The lower actuator in each leg of a walking robot is bent as well as pulled. Four of these parts guide its travelling carrier in the tubular housing, so that the ball nut sees no side load.

- The carrier has four flats, 32 mm from the axis, 33 mm wide and 42 mm long. Each has an 8 mm hole in its middle, 5 mm deep.
- The housing's bore is 73 mm, bare aluminium.
- Rows of windows interrupt the bore. The lands between them are 27.9 mm wide and centred on the flats.
- Side load is estimated at 600 N, shared by two neighbouring parts; speed up to 190 mm/s.
- Dust and some water get in, and nobody will oil it.
- 120 a year.

Dry sliding on bare aluminium suggests a plastic, and acetal machines well and takes up little water. At 120 a year the pads are milled; a mould would not pay.

The sliding face is curved to a radius of 36.45 mm about the actuator's axis, which leaves 0.05 mm to the bore. The pad is 20 mm wide, so it stays on its land with about 4 mm to the windows on each side. Its length of 36 mm fits within the 42 mm flat. When two pads share 600 N at 45°, each takes 424 N over 20 × 36 mm², or 0.6 MPa.

The back is flat and lies on the carrier. The pad is 4.45 mm thick in the middle and about 3 mm at its sides. A stem of 8.07 mm diameter and 4 mm length presses into the hole and holds it without screws, which could score the bore.

CAD program (CadQuery, mm):

```python
"""Guide pad. z = 0 lies on a flat of the carrier, and y runs along the limb."""

import math

import cadquery as cq

PRESS = 0.035
HOUSING_ID = 73
CARRIER_FLAT = 32
PAD_W, PAD_L, PAD_STEM, PAD_PLAY = 20, 36, (8, 4), 0.1  # a lower limb is bent as well as pulled: its carrier runs on four pads between the windows

stem, depth = PAD_STEM[0] + 2 * PRESS, PAD_STEM[1]
crown_r = (HOUSING_ID - PAD_PLAY) / 2
side_h = math.sqrt(crown_r**2 - (PAD_W / 2) ** 2) - CARRIER_FLAT

pad = (
    cq.Workplane("XZ")
    .moveTo(-PAD_W / 2, 0)
    .lineTo(PAD_W / 2, 0)
    .lineTo(PAD_W / 2, side_h)
    .threePointArc((0, crown_r - CARRIER_FLAT), (-PAD_W / 2, side_h))
    .close()
    .extrude(PAD_L / 2, both=True)
)
pad = pad.union(cq.Workplane("XY").circle(stem / 2).extrude(-depth))

result = pad
```
